Drips that run over a robot's cover must not get into the cup in which its laser scanner stands. A seal is needed round the scanner.

- Scanner: a square body, 50 mm wide with 7 mm corner radii, standing upright through the middle of the cup.
- Cup: 70 mm square inside. Its rim is 75 mm square outside with 5 mm corners, and lies in a recess 2 mm deep. Only two ears wall the recess in, one on the left and one on the right, each 37 mm long and 75.4 mm apart; the front and rear are open.
- Cover: lies flat on the cup and closes the recess from above, with a 70 mm square opening over the cup.
- The seal is fitted to the cup before the cover goes on, and must stay put when the cover is lifted off.
- The scanner is already screwed into the cup when the seal goes on, and must not be strained sideways.
- -10 to +60 C, light dripping, no pressure. 200 a year.

With no pressure to hold, a soft flat frame is enough. Closed-cell EPDM foam doesn't soak up water and stays soft in the cold. It comes as self-adhesive sheet, so the seal stays on the cup when the cover is lifted. At 200 a year it is laser cut without a die.

The sheet is 3 mm thick. The recess leaves 2 mm under the cover, so the foam is squeezed by a third along the 2.5 mm ledge round the cup.

The outside is 75 mm square with 5 mm corners, like the cup's rim. It lies 0.2 mm short of the ear on each side; toward the open front and rear, its grip on the scanner centres it.

The inner opening is 49 mm square with 6.5 mm corners. It grips the scanner by 0.5 mm all round. Between cup and scanner 10 mm of foam hangs free, which lets it give and keeps side force on the scanner low.

The model, in build123d:

```python
"""Scanner gasket. Closed-cell foam that hugs the scanner and is squeezed by a third between cup and cover, so that no drip gets into the cup"""

from build123d import *

SCANNER_W = 50
SCANNER_R = 7
GASKET_W = 75
GASKET_T = 3
GASKET_GRIP = 0.5
GASKET_R = 5

with BuildPart() as gasket:
    with BuildSketch():
        RectangleRounded(GASKET_W, GASKET_W, GASKET_R)
        RectangleRounded(SCANNER_W - 2 * GASKET_GRIP, SCANNER_W - 2 * GASKET_GRIP, SCANNER_R - GASKET_GRIP, mode=Mode.SUBTRACT)
    extrude(amount=GASKET_T)

result = gasket.part
```
